This slide drives the upper blade of a wire cutter down by 5.4 mm with 700 N. Datum: wire axis and shear plane; x towards the crank side, z up, y across, blades open, mm.

It runs in the lower slide's window, 26 wide, z −25 to 73, chamfered 0.7 round its back edge; that slide is hardened, x −6 to 0. Behind it, a hardened wall stands at x −9, z 21 to 107, between rails 32 apart.

The blade is 38×16×2.5, with two M3 holes 8.8 apart and 4 from its heel. The heel stands at z 36 and the cutting face at x 0. A 1 thick wire loop lies behind the blade, on the same screws.

The crank pushes on a fork, 22 wide, pin at x 17, z 46.5. Its foot, at x −1, covers z 37.5 to 51.5, with two M4 threads at y ±6.5. Oiled daily; 500 a year.

The force enters 17 mm in front of the blade, so it also tips the slide: 700 × 17 = 11,900 N·mm. Wings behind the window take that. They are 31.6 mm wide and run between lower slide and wall with 0.06 mm of play in all. The slide is 52 mm long, which leaves over 41 mm of it on the wall at the end of the stroke and keeps the tipping force under about 290 N.

The body is 25.96 mm wide for the 26 mm window. It is milled from tempered 42CrMo4 and ground on its ways; both neighbours are hard, so this one can stay tough.

The blade sits in a pocket 3.52 mm deep that also takes the loop. Its heel bears on a shoulder, so the screws don't carry the cut. The corners are relieved for sharp blade corners. A cross groove 1 mm deep takes the fork's push in the same way, with countersunk M4 screws from the back.

CAD program (build123d, mm):

```python
"""Upper slide. Runs in the lower slide's window; its wings lie between that and the wall"""

from math import cos, radians, sin, sqrt
from build123d import *

LEFT = (-1, 0, 0)
CLEARANCE = {3: 3.4, 4: 4.5, 5: 5.5, 6: 6.6}
SLIP = 0.02
ROOT_R = 0.5
BLADE_L, BLADE_W, BLADE_T, BLADE_HOLE_PITCH = 38, 16, 2.5, 8.8  # the trade's V-blade
BLADE_NOTCH = 7
BLADE_HOLE_END = 4
BLADE_OPEN = 5
BLADE_HEEL = BLADE_OPEN - BLADE_NOTCH + BLADE_L
BLADE_HOLES = [(side * BLADE_HOLE_PITCH / 2, BLADE_HEEL - BLADE_HOLE_END) for side in (-1, 1)]
LOOP_T = 1
TOWER_HALF_D = 28
RAIL_SIZE = 12
RAIL_LEFT = -9
CARRIER_T = 6
CARRIER_W = 40
WINDOW_W = 26
RAM_BOTTOM, RAM_TOP, SLIDE_PLAY = 16, 68, 0.02
CRANK_AT = (17, 64)
CRANK_R = 6
LINK_L = 17
RAM_BACK, RAM_STEP = RAIL_LEFT + SLIDE_PLAY, -CARRIER_T - 2 * SLIDE_PLAY
RAM_W, RAM_WING_W = WINDOW_W - 2 * SLIDE_PLAY, 2 * (TOWER_HALF_D - RAIL_SIZE - 0.2)
CRANK_START, CUT_TURN = 15, 70  # the cut ends just short of dead centre, where the links push hardest
WRIST_RISE, WRIST_SHUT = (CRANK_R * sin(radians(a)) + sqrt(LINK_L**2 - (CRANK_R * cos(radians(a))) ** 2) for a in (CRANK_START, CRANK_START + CUT_TURN))
LUG_H = 10
LUG_KEY = 1
LUG_SCREW_Y = 6.5
LUG_SINK_D = 9.4
LUG_HEEL = 9
BLADE_SEAT, BLADE_RELIEF_D, BLADE_RELIEF_INSET = -BLADE_T - LOOP_T - SLIDE_PLAY, 3.5, 1
ON = (Align.CENTER, Align.CENTER, Align.MIN)
UNDER = (Align.CENTER, Align.CENTER, Align.MAX)


def across(y):
    """The plane of x and z at this y; it faces -y."""
    return Plane.XZ.offset(-y)


def beside(x):
    """The plane of y and z at this x; it faces right."""
    return Plane.YZ.offset(x)


def level(z):
    return Plane.XY.offset(z)


def outline(*corners):
    """A face through the corners (u, v) or (u, v, radius)."""
    points = [c[:2] for c in corners]
    if sum(a[0] * b[1] - a[1] * b[0] for a, b in zip(points, points[1:] + points[:1])) < 0:
        points.reverse()
    with BuildSketch(mode=Mode.PRIVATE) as sketch:
        Polygon(*points, align=None)
        for u, v, radius in (c for c in corners if len(c) == 3 and c[2]):
            fillet(sketch.vertices().sort_by_distance((u, v, 0))[0], radius)
    return sketch.sketch


def span(u0, u1, v0, v1, radius=0):
    return outline((u0, v0, radius), (u1, v0, radius), (u1, v1, radius), (u0, v1, radius))


def drill(plane, points, d, depth):
    """Holes into the face that the plane lies on; a negative depth, into a face that looks the other way."""
    with Locations(*[plane.location * Pos(*p) for p in points]):
        Cylinder(d / 2, abs(depth), align=UNDER if depth > 0 else ON, mode=Mode.SUBTRACT)


def pocket(sketch, depth):
    """Sunk into the face that the sketch lies on, with a radius round its floor."""
    with BuildPart(mode=Mode.PRIVATE) as hollow:
        extrude(sketch, -depth)
        fillet(hollow.faces().sort_by(Axis((0, 0, 0), sketch.face().normal_at()))[0].edges(), ROOT_R)
    add(hollow.part, mode=Mode.SUBTRACT)


def blade_seat(way):
    """What holds a blade by its heel and both edges, with reliefs for its corners; way is 1 above the wire."""
    with BuildSketch(mode=Mode.PRIVATE) as seat:
        add(span(-(BLADE_W + SLIP) / 2, (BLADE_W + SLIP) / 2, 0, way * BLADE_HEEL))
        with Locations(*[(side * (BLADE_W / 2 - BLADE_RELIEF_INSET), way * (BLADE_HEEL - BLADE_RELIEF_INSET)) for side in (-1, 1)]):
            Circle(BLADE_RELIEF_D / 2)
    return seat.sketch


def seat_lug(way, back_x):
    """The cross groove of a slide lug, and its two countersunk holes from the back; way is 1 above the crank."""
    z = CRANK_AT[1] + way * WRIST_RISE
    extrude(across(0) * span(-LUG_KEY, 1, z - way * LUG_H / 2, z + way * LUG_HEEL), CARRIER_W, both=True, mode=Mode.SUBTRACT)
    with Locations(*[Plane((back_x, side * LUG_SCREW_Y, z), z_dir=LEFT) for side in (-1, 1)]):
        CounterSinkHole(CLEARANCE[4] / 2, LUG_SINK_D / 2, counter_sink_angle=90)


with BuildPart() as part:
    with BuildSketch(level(RAM_BOTTOM)):
        add(outline((0, 0), (0, RAM_W / 2), (RAM_STEP, RAM_W / 2, ROOT_R), (RAM_STEP, RAM_WING_W / 2), (RAM_BACK, RAM_WING_W / 2), (RAM_BACK, 0)))
        mirror(about=Plane.XZ)
    extrude(amount=RAM_TOP - RAM_BOTTOM)
    pocket(beside(0) * blade_seat(1), -BLADE_SEAT)
    drill(beside(0), BLADE_HOLES, 3, -RAIL_LEFT)
    seat_lug(-1, RAM_BACK)

result = part.part
```
